The elbow of a lift arm has a bearing housing, open at the top, with a 67.98 mm bore in an 80 mm square face, whose two side edges are rounded at 8 mm. Close it, and make the closure one half of a rotary air joint for the brake signal.

Take heights from that face. A spindle turns inside: its shaft nut ends at −12.7 mm, its thread at −10 mm. Its nose, 19.7 mm across, rises to +9 mm with a 16 × 2.5 O-ring at +4 mm, and a small hexagon fitting, 13 mm across flats, stands on it up to +15 mm. The O-ring wants a 20.1 mm bore. Above, a tee with a G1/8 thread, 7 mm long, takes the air on.

Pressure is 7 bar at most. A 3 mm hole in the housing's side vents the bearing chamber under the closure. The bearing must stay reachable for service with hand tools, and the face has room for screws only in its corners. Yearly need: 60.

Seven bar on a 20.1 mm bore lifts the cap with 222 N. Screws would need a square flange that reaches the face's corners, so the cap is a press fit, and stays a plain turned piece. Its spigot is 68.07 mm, 0.09 mm over the bore. The skirt is bored to 62 mm, which leaves a 3 mm wall that gives a little when tapped in. At nominal sizes it grips with about 8 MPa over 5.5 mm, or some 0.9 kN at a friction of 0.1. That is enough only while the housing's vent is open: if the O-ring leaked into a shut chamber, 7 bar on the whole 68 mm bore would throw the cap off with 2.5 kN.

Aluminium 6061, turned from both sides, suits this: its low stiffness keeps the fitting force moderate. A 72 mm rim, 2 mm thick, stops the cap on the face and gives a lever something to prise at: over the rounded side edges it stands up to 1 mm clear.

The 40 mm boss is 24 mm high. Its 20.1 mm bore runs up to 17 mm, 2 mm over the fitting on the nose, and has a chamfer to lead in the O-ring. The last 7 mm are the G1/8 thread.

CAD program (build123d, mm):

```python
"""Elbow cap."""

from build123d import *

G18 = (9.73, 0.907, 8.8)
AIR_HEAD_BORE = 20.1
BOSS_D, BOSS_H, BOSS_RIM_D, BOSS_RIM, BOSS_SPIGOT_D, BOSS_SPIGOT, BOSS_HOLLOW = 40, 24, 72, 2, 68.07, 8, 17
SKIRT_BORE, SKIRT_ROOF = 62, -1.5  # the cap is tapped in by its thin skirt, which holds 600 N or more against the brake air's 220, and prised out by its rim
BOSS_OUTSIDE = [(BOSS_SPIGOT_D / 2 - 0.5, -BOSS_SPIGOT), (BOSS_SPIGOT_D / 2, 1 - BOSS_SPIGOT), (BOSS_SPIGOT_D / 2, 0), (BOSS_RIM_D / 2, 0), (BOSS_RIM_D / 2, BOSS_RIM),
                (BOSS_D / 2, BOSS_RIM), (BOSS_D / 2, BOSS_H - 1), (BOSS_D / 2 - 1, BOSS_H)]
BOSS_INSIDE = [(SKIRT_BORE / 2, -BOSS_SPIGOT), (SKIRT_BORE / 2, SKIRT_ROOF), (AIR_HEAD_BORE / 2 + 0.8, SKIRT_ROOF), (AIR_HEAD_BORE / 2, SKIRT_ROOF + 2), (AIR_HEAD_BORE / 2, BOSS_HOLLOW),
               (G18[0] / 2, BOSS_HOLLOW), (G18[0] / 2, BOSS_H)]


def half_section(outside, inside=None):
    """The section of a turned piece, from (radius, z) points with z rising; a third number rounds that corner."""
    corners = [*outside, *(inside or [(0, outside[0][1]), (0, outside[-1][1])])[::-1]]
    with BuildSketch(Plane.XZ) as section:
        Polygon(*[p[:2] for p in corners], align=None)
        for r, z, radius in (p for p in corners if len(p) > 2):
            fillet(section.vertices().sort_by_distance((r, z))[0], radius)
    return section.sketch


with BuildPart() as cap:
    revolve(half_section(BOSS_OUTSIDE, BOSS_INSIDE), Axis.Z)

result = cap.part
```
